A fitter looks through this pane at a fuse, then slides it to let a test probe reach one fuse contact or the other. Heights are from the crown of the cover's convex face, level with the fuse's middle.

- It lies in a curved channel 2.7 mm deep, which begins 2 mm under the face of a convex cover of 1,070 mm radius.
- The opening in front is 27 mm wide, from -80 to +62.5 mm.
- Side rails stand 39.4 mm apart. Each has three notches, 0.5 mm deep and 5 mm apart, the middle one at 0.
- End stops at -91 and +74 mm.
- It must stay by itself in the middle and 5 mm up or down, and move by one finger.
- At rest no hole may show. Slid up, it bares a hole for a 3 mm probe at the lower end; slid down, at the upper end.
- Indoors, near warm fuses; flame-retardant.
- 12,000 needed yearly.

It must be clear, tough and springy, which points to polycarbonate, moulded in a polished tool. The pane is 39 x 155 mm and 1.5 mm thick, curved like the cover. It reaches from -86 to +69 mm, so each end has its 5 mm of travel.

The detent is part of the pane. A slot 40 mm long beside each edge leaves a leaf 1.5 mm wide with a tooth in its middle. Between notches the leaf bends 0.8 mm: strain 12 x 0.8 x 1.5 / 40² = 0.9%, which polycarbonate bears repeatedly.

The 3.5 mm probe holes lie 2.3 mm beyond the ends of the opening, hidden at rest and 2.7 mm inside it after sliding. Eleven low ribs across the upper half give the finger a hold. Small pips on both faces carry the pane in its channel and keep the viewing area from rubbing.

CAD program (CadQuery, mm):

```python
"""Window. Slides down or up to bare a probe hole over either fuse contact; a leaf in each edge clicks into its rail at all three places.

The brief's zero height is at z = 232 here; the front is toward -y.
"""

from math import sqrt
import cadquery as cq

PLAY = 0.2
SIDES = (-1, 1)
MID = 220
BOTTOM = MID - 162
FACE_R, FACE_Y, FACE_Z = 1070, -58, 232
COVER_TOP = 410
PANEL_T = 2
CHANNEL = 4.7
SIGHT_W = 27
SIGHT_LOW = 152
SIGHT_HIGH = 294.5
PANE_RIBS = range(249, 280, 3)
PANE_W = 39
PANE_T = 1.5
PANE_LOW = 146
PANE_HIGH = 301
PROBE_D, PROBES = 3.5, (SIGHT_LOW - 2.3, SIGHT_HIGH + 2.3)
LEAF_L, LEAF_W, LEAF_SET, DETENT = 40, 1.5, 0.3, 0.5


def front(y):
    """Workplane in x and z; it extrudes toward the front."""
    return cq.Workplane("XZ", origin=(0, y, 0))


def side(x):
    """Workplane in y and z."""
    return cq.Workplane("YZ", origin=(x, 0, 0))


def face_at(z, depth=0):
    """A place in y and z on the cover's convex face, or under it."""
    return FACE_Y + FACE_R - sqrt((FACE_R - depth) ** 2 - (z - FACE_Z) ** 2), z


def crest(s, tip, z):
    """The corners of the tooth on a window's leaf."""
    return [(s * (tip - 1), z - 2), (s * tip, z - 0.5), (s * tip, z + 0.5), (s * (tip - 1), z + 2)]


depth = PANEL_T + 0.65
pane = (
    front(FACE_Y)
    .center(0, (PANE_LOW + PANE_HIGH) / 2)
    .rect(PANE_W, PANE_HIGH - PANE_LOW)
    .extrude(-15)
    .edges("|Y")
    .fillet(2)
)

# probe holes
pane = pane.cut(front(FACE_Y).pushPoints([(0, z) for z in PROBES]).circle(PROBE_D / 2).extrude(-15))

# leaves
for s in SIDES:
    tooth = crest(s, PANE_W / 2 + PLAY + DETENT + LEAF_SET, FACE_Z)
    pane = pane.union(front(FACE_Y).polyline(tooth).close().extrude(-15))
    pane = pane.cut(
        front(FACE_Y)
        .center(s * (PANE_W / 2 - 1.5 * LEAF_W), FACE_Z)
        .slot2D(LEAF_L, LEAF_W, 90)
        .extrude(-15)
    )

# the curved sheet under the cover's convex face
sheet = (
    side(0)
    .moveTo(*face_at(BOTTOM, depth))
    .threePointArc(face_at(FACE_Z, depth), face_at(COVER_TOP, depth))
    .lineTo(*face_at(COVER_TOP, depth + PANE_T))
    .threePointArc(face_at(FACE_Z, depth + PANE_T), face_at(BOTTOM, depth + PANE_T))
    .close()
    .extrude(PANE_W, both=True)
)
pane = pane.intersect(sheet)

# ribbed patch
for rib_z in PANE_RIBS:
    y, z = face_at(rib_z, depth)
    rib = [(y + 0.3, z - 0.8), (y + 0.3, z + 0.8), (y - 0.9, z + 0.4), (y - 0.9, z - 0.4)]
    pane = pane.union(side(0).polyline(rib).close().extrude(SIGHT_W / 2 - 2, both=True))

# pips that keep the pane from rubbing
for s in SIDES:
    for z, tip in ((FACE_Z - 20, CHANNEL), (FACE_Z, PANEL_T + PLAY), (FACE_Z + 20, CHANNEL)):
        pip = [face_at(z - 2, depth + 0.7), face_at(z - 1, tip), face_at(z + 1, tip), face_at(z + 2, depth + 0.7)]
        pane = pane.union(side(s * (SIGHT_W / 2 + 1.5)).polyline(pip).close().extrude(0.8, both=True))

result = pane
```
